Eight of these make an octagonal frame, 610 mm across flats, under a table's round top; at 60 tables that is 480 a year. A plywood deck 12 mm thick lies inside the frame, flush with its upper face, on bearers 44 mm deep whose undersides are level with the frame's. The top, 600 mm in diameter and centred on the frame, rests on both and leaves the frame's eight points in view from above. The joint round the deck must not show. People lift the 18 kg table by this frame and may press 200 N on one of its points. It is finished in gloss black and lives in heated rooms.

Both the outer face and part of the upper face show, so the rail is solid beech, lacquered black, rather than plywood with an edge to hide. Straight stock of one section is mitred on the saw at 22.5 degrees. The outer side comes to 610 x tan 22.5 = 252.7 mm, and the height to 12 + 44 = 56 mm.

The rail is 40 mm thick. A rebate 10 mm wide and 12 mm deep in its upper inner edge seats the deck and leaves a 30 mm lip outside. That width hides the joint: the lip's inner corner lies (305 - 30) / cos 22.5 = 297.7 mm from the centre, just under the top's 300 mm rim. A lip under 28 mm would let the deck's corners show.

The outer edges, top and bottom, are eased to 1 mm, since lacquer wears through on a sharp edge and hands lift there.

The part in CadQuery (millimetres):

```python
"""Apron rail."""

from math import radians, tan
import cadquery as cq

SIDES = 8
MITRE = 180 / SIDES
APRON_FLATS, APRON_H = 610, 56
EASE = 1
RAIL_T, RAIL_LIP = 40, 30  # the lip stands beside the deck
APRON_DECK_T = 12


def rail(flats, height, deck_t):
    """One side of an octagon, mitred at both ends and rebated for the deck; its face lies on y = 0."""
    side = flats * tan(radians(MITRE))
    back = side - 2 * RAIL_T * tan(radians(MITRE))
    rebate = (
        cq.Workplane("XY", origin=(0, RAIL_LIP, height - deck_t))
        .box(side, RAIL_T, deck_t, centered=(True, False, False))
    )
    return (
        cq.Workplane("XY")
        .polyline([(-side / 2, 0), (side / 2, 0), (back / 2, RAIL_T), (-back / 2, RAIL_T)])
        .close()
        .extrude(height)
        .edges("|X").edges("<Y").edges("<Z")
        .fillet(EASE)
        .cut(rebate)
    )


result = (
    rail(APRON_FLATS, APRON_H, APRON_DECK_T)
    .edges("|X").edges("<Y").edges(">Z")
    .fillet(EASE)
)
```
